Two radio aerials hang from the rear legs of a survey drone, one on each leg. I need the part that holds one: 200 a year.

The leg is a painted aluminium tube, 20 mm outside with a 1 mm wall, and splayed 30° from upright. Don't drill it. The aerial screws onto a coaxial jack with a round body, 10 across and 10 long, whose axis runs parallel to the leg. The cable comes to the jack from above and the aerial points down. At its knuckle the aerial is 13 across, and fingers must get round it to unscrew it. The heaviest weighs 18 g and is about 220 long, so it whips about in landings and gets knocked in the van.

The part should come off with common hand tools when a leg is changed. There's open air all round.

Since the leg can't be drilled, I clamp it. The bracket is a slit collar, 27 across on the 20 mm tube, with 3.5 mm of wall. An ear on each side of a 1.5 mm slit takes one M3 screw and nut, so a hex key and a small spanner free it.

The jack sits 23 mm from the leg's axis. That leaves 23 - 10 - 6.5 = 6.5 mm between tube and knuckle, too little for a fingertip, which is about 15 mm thick. The knuckle's two sides are free, though, so thumb and forefinger pinch it there and unscrew it a little at a time. The web that reaches out to it is 18 wide and leaves about 4 mm round the jack's 10.2 mm hole, into which the jack is bonded.

At 24 mm high, the collar has a long grip on the tube against the aerial's whipping. The hole runs through the full height, so the cable enters from above and the jack sits at the lower end.

The profile is the same all the way up, but 200 a year don't call for a tool. PA12 powder printing gives a tough part that flexes at the slit without cracking.

The part in FreeCAD (millimetres):

```python
"""Aerial bracket. A slit collar on a rear leg, with a seat for the aerial's jack."""

import FreeCAD as App
import Part
from FreeCAD import Vector

GLUE = 0.1  # bond line round the jack
CLEAR = {3: 3.4, 4: 4.5}
JACK_D = 10
LEG_D = 20
BRACKET_D = 27
BRACKET_H = 24
BRACKET_REACH = 23
BRACKET_EAR = 16
BRACKET_SLIT = 1.5

bottom = -BRACKET_H / 2

collar = Part.makeCylinder(BRACKET_D / 2, BRACKET_H, Vector(0, 0, bottom))

# arm out to the jack, with a round end
r = (JACK_D + 8) / 2
arm_wire = Part.Wire([
    Part.makeLine(Vector(0, -r, bottom), Vector(BRACKET_REACH, -r, bottom)),
    Part.Arc(
        Vector(BRACKET_REACH, -r, bottom),
        Vector(BRACKET_REACH + r, 0, bottom),
        Vector(BRACKET_REACH, r, bottom),
    ).toShape(),
    Part.makeLine(Vector(BRACKET_REACH, r, bottom), Vector(0, r, bottom)),
    Part.makeLine(Vector(0, r, bottom), Vector(0, -r, bottom)),
])
arm = Part.Face(arm_wire).extrude(Vector(0, 0, BRACKET_H))

# clamping ear
ear = Part.makeBox(14, 14, BRACKET_H, Vector(-BRACKET_EAR + 3 - 7, -7, bottom))
ear = ear.makeFillet(2, [e for e in ear.Edges if e.BoundBox.ZLength > 1])

bracket = collar.multiFuse([arm, ear]).removeSplitter()

# the leg's bore, its seam turned into the slit
leg = Part.makeCylinder(LEG_D / 2 + 0.02, BRACKET_H + 2, Vector(0, 0, bottom - 1))
leg = leg.rotated(Vector(0, 0, 0), Vector(0, 0, 1), 180)
slit = Part.makeBox(
    2 * BRACKET_D, BRACKET_SLIT, BRACKET_H + 2,
    Vector(-2 * BRACKET_D, -BRACKET_SLIT / 2, bottom - 1),
)
jack = Part.makeCylinder(
    JACK_D / 2 + GLUE, BRACKET_H + 2, Vector(BRACKET_REACH, 0, bottom - 1)
)
screw = Part.makeCylinder(
    CLEAR[3] / 2, BRACKET_D, Vector(-BRACKET_EAR + 1, -BRACKET_D / 2, 0), Vector(0, 1, 0)
)
for tool in (leg, slit, jack, screw):
    bracket = bracket.cut(tool)

result = bracket.removeSplitter()
Part.show(result)
```
